The drive of an underwater gripper needs a dry housing for 350 m (3.5 MPa). One a vehicle, 100 a year.

All lengths are from the front end:

- a clamp with a bore of 42.04 mm grips the housing from 96 to 136 mm
- at each end a plug screws in: O-ring land 36.9 mm, M36 x 1 thread from 7.5 to 13.5 mm deep, seal 34.5 x 1.5 mm
- the drive inside is 32.85 mm wide and reaches to 204 mm with its electrical plug
- a flange on the drive, 34.8 mm wide, lies from 13.5 to 16 mm, just behind the front plug, and must be held there

If the jaws jam while opening, the drive pushes this flange backward with 2,200 N. The jaws carry up to 5 kg, some 210 mm ahead of the clamp. It lives in sea water.

A drawn 6061-T6 tube already has nearly the right form, but turning its two ends is not enough. The drive has only 0.15 mm of play in the bore, and its flange passes the thread's 34.9 mm crests with 0.1 mm. A drawn bore may lie a few tenths off centre, and would then stop the drive. So the tube is bought thicker, about 45 mm outside and 30 mm inside, turned to 42 mm and bored to 33 mm, true to the sockets. Hard anodising protects it, and both sizes hold after it.

The clamp sets the outside at 42 mm. A bore of 33 mm lets the drive slide in and leaves 4.5 mm of wall. The thinnest place is the 37 mm sealing bore at each mouth, where 2.5 mm remains: 3.5 x 42/(2 x 2.5) = 29 MPa under pressure. The O-ring has 1.25 mm of room there, a 17% squeeze.

Each socket is 16 mm deep: seal bore, thread, then a relief that ends in a step down to 33 mm. At the front this step backs the drive's flange. The jammed load bears on 96 mm² of it, 23 MPa, so no screws through the wall are needed.

The length is 220 mm: 204 mm of drive, 13.5 mm of rear plug, and 2.5 mm of play. Both ends are alike, so the tube cannot be fitted the wrong way round.

CAD program (FreeCAD, mm):

```python
"""Gripper tube."""

import FreeCAD as App
import Part
from FreeCAD import Vector

GRIP_D = 42
GRIP_BORE = 33
GRIP_THREAD = 36
GRIP_Y = (-48, 172)


def outline(corners):
    """A face in the XZ plane through corners (u, v). A negative third number chamfers that corner."""
    points, path = [Vector(c[0], 0, c[1]) for c in corners], []
    for k, (corner, here) in enumerate(zip(corners, points)):
        if len(corner) > 2:
            cut = -corner[2]
            back = (points[k - 1] - here).normalize()
            on = (points[(k + 1) % len(points)] - here).normalize()
            path += [here + back * cut, here + on * cut]
        else:
            path.append(here)
    return Part.Face(Part.makePolygon(path + path[:1]))


def turn(corners):
    """Revolves a half section of (diameter, z) corners about z."""
    face = outline([(c[0] / 2, *c[1:]) for c in corners])
    return face.revolve(Vector(0, 0, 0), Vector(0, 0, 1), 360)


SOCKET_THREAD_DEPTH = (7, 14)
SOCKET_DEPTH = 16


def socket(thread, face, way):
    """Corners from the mouth to the floor of the thread's relief."""
    start, end = SOCKET_THREAD_DEPTH
    steps = [(thread + 1, 0, -0.5), (thread + 1, start), (thread, start), (thread, end), (thread + 0.4, end), (thread + 0.4, SOCKET_DEPTH)]
    return [(d, face + way * depth, *corner) for d, depth, *corner in steps]


GRIP_L = GRIP_Y[1] - GRIP_Y[0]

result = turn([(GRIP_D, 0, -0.3), *socket(GRIP_THREAD, 0, 1), (GRIP_BORE, SOCKET_DEPTH), (GRIP_BORE, GRIP_L - SOCKET_DEPTH), *socket(GRIP_THREAD, GRIP_L, -1)[::-1], (GRIP_D, GRIP_L, -0.3)])
Part.show(result)
```
